A small pusher drone carries its motor at the end of a hollow aluminium boom that is open below. This part closes the boom's end and holds the motor. Datum: the motor's axis in the boom's end plane.

- Boom: 25 mm wide, flat underside 6 mm below the axis. Inside it is 22.4 mm wide with a round roof, centred 1.5 mm above the axis.
- Two M2.5 threads in the underside, 19.5 mm ahead of the end and 7.5 mm either side.
- Motor face in the end plane: M3 threads 5 mm deep, 8 mm left and right and 9.5 mm above and below the axis. The shaft's end needs a free hole of 6 mm.
- A power plug passes below; stay within 15 mm under the axis.
- Thrust 7 N forward, torque 0.09 N m, 60 g of motor and propeller at 70 g in a crash. The motor runs hot.
- 300 a year; all screws reachable with a straight key.

Heat and crash load rule out a printed plastic bracket, and 300 a year don't pay for a casting die. I mill it from 7075-T6, which also draws heat from the motor.

The part is an L: a keel 25 mm long under the boom and a 3 mm end wall that stands up inside it with 0.1 mm of play a side. The wall centres the mount. In a crash the motor pushes with 0.06 × 9.81 × 70 = 41 N, little for this section.

M3 × 6 screws through the wall leave 3 mm of thread in the motor. The lowest one would be buried in the keel, so a slot 7 mm wide runs along it for the screw head and key, over a floor of 1.2 mm.

Two M2.5 screws enter from below through 5 mm counterbores, with 3 mm of metal under their heads. The keel's lower edges are rounded to 8 mm, and its underside lies 14 mm below the axis, clear of the plug.

The model, in FreeCAD:

```python
"""Motor mount. Closes the boom from below and carries the motor on its end wall.
The origin is the drone's nose, with y aft and z up: the motor's axis lies at x = 0, z = 14, and the boom's end plane at y = 285."""

import FreeCAD as App
import Part
from FreeCAD import Vector
import math

BOOM_HALF = 12.5
BOOM_END = 285
BOOM_TOP = 28
BOOM_SPLIT = 8
BOOM_WALL = 1.3
BULKHEAD = (262, 269)
MOTOR_Z, MOUNT_FRONT, MOUNT_WALL, MOUNT_R, MOUNT_SCREW_X, MOUNT_SEAT = 14, 260, 3, 8, 7.5, 5
MOTOR_HOLES = [(8, 0), (-8, 0), (0, 9.5), (0, -9.5)]  # motor face 16 x 19, M3
SHAFT_CLEAR, MOUNT_SLOT, MOUNT_FLOOR = 7, 7, 1.2
SIDES = (1, -1)  # left, right
MOUNT_SCREWS = [(side * MOUNT_SCREW_X, sum(BULKHEAD) / 2) for side in SIDES]
MOUNT_HOLES = [((0, 0), SHAFT_CLEAR), *((at, 3.2) for at in MOTOR_HOLES)]
FORWARD, UP, DOWN = Vector(0, -1, 0), Vector(0, 0, 1), Vector(0, 0, -1)


def arch(y, r, base, spring):
    """A face across the aircraft at a station: straight sides from base to spring, closed by a half circle."""
    crown = spring + math.copysign(r, spring - base)
    left, right = Vector(-r, y, spring), Vector(r, y, spring)
    sides = Part.makePolygon([right, Vector(r, y, base), Vector(-r, y, base), left])
    arc = Part.Arc(left, Vector(0, y, crown), right).toShape()
    return Part.Face(Part.Wire(sides.Edges + [arc]))


wall_front, half = BOOM_END - MOUNT_WALL, BOOM_HALF - BOOM_WALL - 0.1

# the keel's rounded corners end at the boom's split
flat, bend = BOOM_HALF - MOUNT_R, MOUNT_R * math.sqrt(0.5)
top_left, top_right = Vector(-BOOM_HALF, BOOM_END, BOOM_SPLIT), Vector(BOOM_HALF, BOOM_END, BOOM_SPLIT)
low_left, low_right = Vector(-flat, BOOM_END, 0), Vector(flat, BOOM_END, 0)
keel = Part.Face(Part.Wire([
    Part.Arc(top_left, Vector(-flat - bend, BOOM_END, MOUNT_R - bend), low_left).toShape(),
    Part.LineSegment(low_left, low_right).toShape(),
    Part.Arc(low_right, Vector(flat + bend, BOOM_END, MOUNT_R - bend), top_right).toShape(),
    Part.LineSegment(top_right, top_left).toShape(),
]))
mount = keel.extrude(FORWARD * (BOOM_END - MOUNT_FRONT))

wall = arch(BOOM_END, half, BOOM_SPLIT, BOOM_TOP - BOOM_HALF)
mount = mount.fuse(wall.extrude(FORWARD * MOUNT_WALL)).removeSplitter()

# the key's way to the lowest of the motor's screws
slot = arch(wall_front, MOUNT_SLOT / 2, BOOM_SPLIT + 1, MOUNT_FLOOR + MOUNT_SLOT / 2)
mount = mount.cut(slot.extrude(FORWARD * (wall_front - MOUNT_FRONT)))

for (x, z), d in MOUNT_HOLES:
    mount = mount.cut(Part.makeCylinder(d / 2, MOUNT_WALL + 3, Vector(x, BOOM_END, MOTOR_Z + z), FORWARD))
for x, y in MOUNT_SCREWS:
    seat = Vector(x, y, MOUNT_SEAT)
    mount = mount.cut(Part.makeCylinder(1.45, BOOM_SPLIT, seat, UP))
    mount = mount.cut(Part.makeCylinder(2.5, BOOM_SPLIT, seat, DOWN))

result = mount.removeSplitter()
Part.show(result)
```
